One of two levers in a cheap hand tool that spreads piston rings. Squeezing its handle toward the tool's centre line moves its jaw outward. Datum: pivot axis; x toward the hand, y away from the centre line, in mm.

- Pivot: 5 mm rivet tail at (0, 0), clamped against a 6.85 mm shoulder.
- The opposite lever laps it there with a 0.075 mm gap; jaws and handles of both share one plane. Each swings 12.4° to shut, 7.8° to open.
- Ring-holding tip: flat seat, 4 mm rivet at (−52, 22). Its flange, inside bend radius 0.95, bears on a straight edge at y = 29.8, x = −57 to −44. The seat ends on the line (−64.5, 14) to (−68.1, 29.8).
- Spring: 1.6 mm wire hook through (26.5, 21).
- Soft grip from x = 41.5 to the end, centred on y = 25; it must not pull off.
- Loads toward the centre line: 80 N at x = 85, 108 N at x = −65.5.
- Damp, oily workshop. 50,000 a year.

A flat lever with a few holes, wanted cheaply in this number, suits a progressive die. I use 2.66 mm S235 strip, tumbled and zinc plated.

To bring both levers into one plane, the boss is pressed up by 1.37 mm, half the strip plus half the gap. Its flat is 33.5 mm across, and the step round it slopes at 40°. Shut, the levers overlap out to 15.8 mm from the pivot, inside the 16.7 mm reach of the hollow flat.

The handle is 14.5 mm wide. Its weakest section is at the 3 mm spring hole: 80 × 58.5 / 66 = 71 MPa, with a local rise at the hole. The web there is 1.95 mm, thinner than the strip, so the punching needs watching.

The jaw's outer edge is chamfered 0.8 mm on both faces to make room for the flange's bend, leaving a 1.06 mm land for it to bear on. Two 3 mm holes in the handle let the grip material run through and lock.

The part in CadQuery (millimetres):

```python
"""Arm."""

import cadquery as cq
from math import radians, tan

ARM_T = 2.66  # 12 gauge strip, cold-rolled to +-0.05
JAW_IN, JAW_OUT, JAW_END, JAW_SLANT, JAW_CORNER_R = 14, 29.8, -64.5, 13, 1.5
HANDLE_Y, HANDLE_W = 25, 14.5
HANDLE_END, HANDLE_END_R = 127.5, 7  # the steel runs to the end of the grip
JAW_OUTER_KNEE, HANDLE_OUTER_KNEE = (-16, 45, 36), (14, 55, 27)
JAW_INNER_KNEE, HANDLE_INNER_KNEE = (-23.5, 52, 34), (20, 68, 13.5)
WAIST_R, LOBE_R = 7, 14.5
BOSS_D, BOSS_SLOPE, BOSS_R = 36, 40, 0.8
SPRING_HOLE, SPRING_HOLE_AT = 3, (26.5, 21)
TIP_RIVET_AT = (-52, 22)
REAR_HOLE = 5
TIP_HOLE = 4.1
KEY_HOLE, KEY_X = 3, (72, 112)  # the vinyl runs through these holes, which lock the grip on
EDGE_COIN = 0.8  # chamfers on the jaw's outer edge, which clear the bend of the tip's flange
END_PLAY = 0.15
TIP_BACK = 7.8
TIP_FRONT = -5.8
TRIM_STEP = 0.3


def slope(angle):
    return tan(radians(angle))


def flanks_meet(left, left_y, right, right_y):
    """Where the flanks that fall from two knees cross."""
    drop = (right[0] - left[0] - (right_y - left_y) / slope(right[1])) / (1 / slope(left[1]) + 1 / slope(right[1]))
    return left[0] + drop / slope(left[1]), left_y - drop


def rounded_outline(corners):
    """A sketch through corners given as x, y, radius."""
    points = [corner[:2] for corner in corners]
    outline = cq.Sketch().polygon(points + points[:1])
    for x, y, r in corners:
        if r:
            outline = outline.vertices(cq.selectors.NearestToPointSelector((x, y, 0))).fillet(r).reset()
    return outline


def jaw_end(y):
    return JAW_END - (y - JAW_IN) * slope(JAW_SLANT)


FACE_PLAY = END_PLAY / 2
BOSS_RISE = (ARM_T + FACE_PLAY) / 2
BOSS_TOP = ARM_T / 2 + BOSS_RISE
HANDLE_IN, HANDLE_OUT = HANDLE_Y - HANDLE_W / 2, HANDLE_Y + HANDLE_W / 2
ARM_OUTLINE = [
    (JAW_END, JAW_IN, JAW_CORNER_R),
    (JAW_INNER_KNEE[0], JAW_IN, JAW_INNER_KNEE[2]),
    (*flanks_meet(JAW_INNER_KNEE, JAW_IN, HANDLE_INNER_KNEE, HANDLE_IN), LOBE_R),
    (HANDLE_INNER_KNEE[0], HANDLE_IN, HANDLE_INNER_KNEE[2]),
    (HANDLE_END, HANDLE_IN, HANDLE_END_R),
    (HANDLE_END, HANDLE_OUT, HANDLE_END_R),
    (HANDLE_OUTER_KNEE[0], HANDLE_OUT, HANDLE_OUTER_KNEE[2]),
    (*flanks_meet(JAW_OUTER_KNEE, JAW_OUT, HANDLE_OUTER_KNEE, HANDLE_OUT), WAIST_R),
    (JAW_OUTER_KNEE[0], JAW_OUT, JAW_OUTER_KNEE[2]),
    (jaw_end(JAW_OUT), JAW_OUT, JAW_CORNER_R),
]
ARM_HOLES = [(TIP_HOLE, TIP_RIVET_AT), (SPRING_HOLE, SPRING_HOLE_AT), *[(KEY_HOLE, (x, HANDLE_Y)) for x in KEY_X]]


def under_boss(depth, size=1.5 * HANDLE_END):
    """All that lies under the arm's stepped face, taken at a depth below its front."""
    top = (BOSS_D / 2 - depth * slope(BOSS_SLOPE / 2), BOSS_TOP - depth)
    foot = (top[0] + BOSS_RISE / slope(BOSS_SLOPE), top[1] - BOSS_RISE)
    profile = rounded_outline([(0, -size, 0), (size, -size, 0), (size, foot[1], 0),
                               (*foot, BOSS_R + depth), (*top, BOSS_R + ARM_T - depth), (0, top[1], 0)])
    return cq.Workplane("XZ").placeSketch(profile).revolve(360, (0, 0, 0), (0, 1, 0))


def coining_tool():
    """It sizes and chamfers the jaw's outer edge, where the tip's flange lies."""
    top = ARM_T / 2 + EDGE_COIN
    half = [(JAW_OUT, top - 2 * EDGE_COIN), (JAW_OUT - 2 * EDGE_COIN, top), (JAW_OUT + ARM_T, top)]
    return (
        cq.Workplane("YZ", origin=(TIP_RIVET_AT[0] + TIP_FRONT, 0, 0))
        .polyline(half + [(y, -z) for y, z in half[::-1]])
        .close()
        .extrude(TIP_BACK - TIP_FRONT + TRIM_STEP)
    )


outline = rounded_outline(ARM_OUTLINE)
for hole, at in [(REAR_HOLE, (0, 0)), *ARM_HOLES]:
    outline = outline.push([at]).circle(hole / 2, mode="s").reset()

result = (
    cq.Workplane("XY", origin=(0, 0, -2 * ARM_T))
    .placeSketch(outline)
    .extrude(4 * ARM_T)
    .intersect(under_boss(0))
    .cut(under_boss(ARM_T))
    .cut(coining_tool())
)
```
